In a low tunnel, light from a small lamp runs to a lens 109 mm away, measured like all distances here from the point that glows. Rays that glance off the bright floor or the roof blur the reading of a wafer's edge. We want a barrier that stops them and lets the direct beam through.

It stands across the tunnel 65 mm from the lamp. Measured from the beam's axis there, the floor is 6 mm below and the roof 5 mm above. It sits in a cross groove with 25.4 mm of straight width and 5 mm of length along the beam, glued against the flank nearer the lamp. The floor belongs to another piece, which is screwed on afterwards and must not be held off.

The direct beam has to fill a line 28.7 mm long at the lens, and only the middle 5 mm of its height is used. The lens has a focal length of 110 mm, and the row of pixels that reads the edge lies on the beam's axis about 40 mm behind it. No load; cleanroom; 60 pieces a year.

A thin plate with a window is enough: 1 mm 5052, laser cut, tumbled matt and anodised black so that it does not reflect in its turn.

At 65/109 of the way the useful beam is 28.7 x 0.6 = 17 mm wide. The window is 19 mm wide, about 1 mm spare on each side.

Its height comes from the stray rays. A ray that glances off the floor and still reaches the lens on the axis passes here about 5 mm below the axis. One off the roof passes about 4 mm above. A window 4 mm high ends 2 mm from the axis, so it blocks both, and the direct beam it passes is still 4 x 109/65 = 6.7 mm high at the lens.

The plate is 25 mm wide, for 0.2 mm of play at each end of the groove. It is 10.8 mm high: it touches the roof and stays 0.2 mm off the floor.

A sliver of light still passes through that gap, glances off the floor and meets the lens about 2 mm below the axis. It seems to come from 12 mm below the lamp, so it leaves the lens at a slope of 12/110. At the pixels it has crossed to 40 x 12/110 - 2 = 2.4 mm on the other side of the axis, and misses them.

The part in CadQuery (millimetres):

```python
"""Light stop. A black aperture across the tunnel: no light that glances off the floor or the roof reaches the pixels.
The origin is on the beam, Y points to the roof and Z along the beam, away from the lamp. The heights of floor (DECK_TOP), roof, beam and plate end below count downward."""

import cadquery as cq

DECK_TOP = -68.5
TUNNEL_ROOF = -79.5
BEAM_Z = -74.5
LIGHT_STOP_THICK = 1
LIGHT_STOP_WIDE = 25
LIGHT_STOP_END = DECK_TOP - 0.2
LIGHT_STOP_WINDOW = (19, 4)

window = (
    cq.Workplane("XY")
    .rect(*LIGHT_STOP_WINDOW)
    .extrude(LIGHT_STOP_THICK)
    .edges("|Z")
    .fillet(0.5)
)

result = (
    cq.Workplane("XY")
    .center(0, BEAM_Z - (LIGHT_STOP_END + TUNNEL_ROOF) / 2)
    .rect(LIGHT_STOP_WIDE, LIGHT_STOP_END - TUNNEL_ROOF)
    .extrude(LIGHT_STOP_THICK)
    .edges("|Z")
    .fillet(0.5)
    .cut(window)
)
```
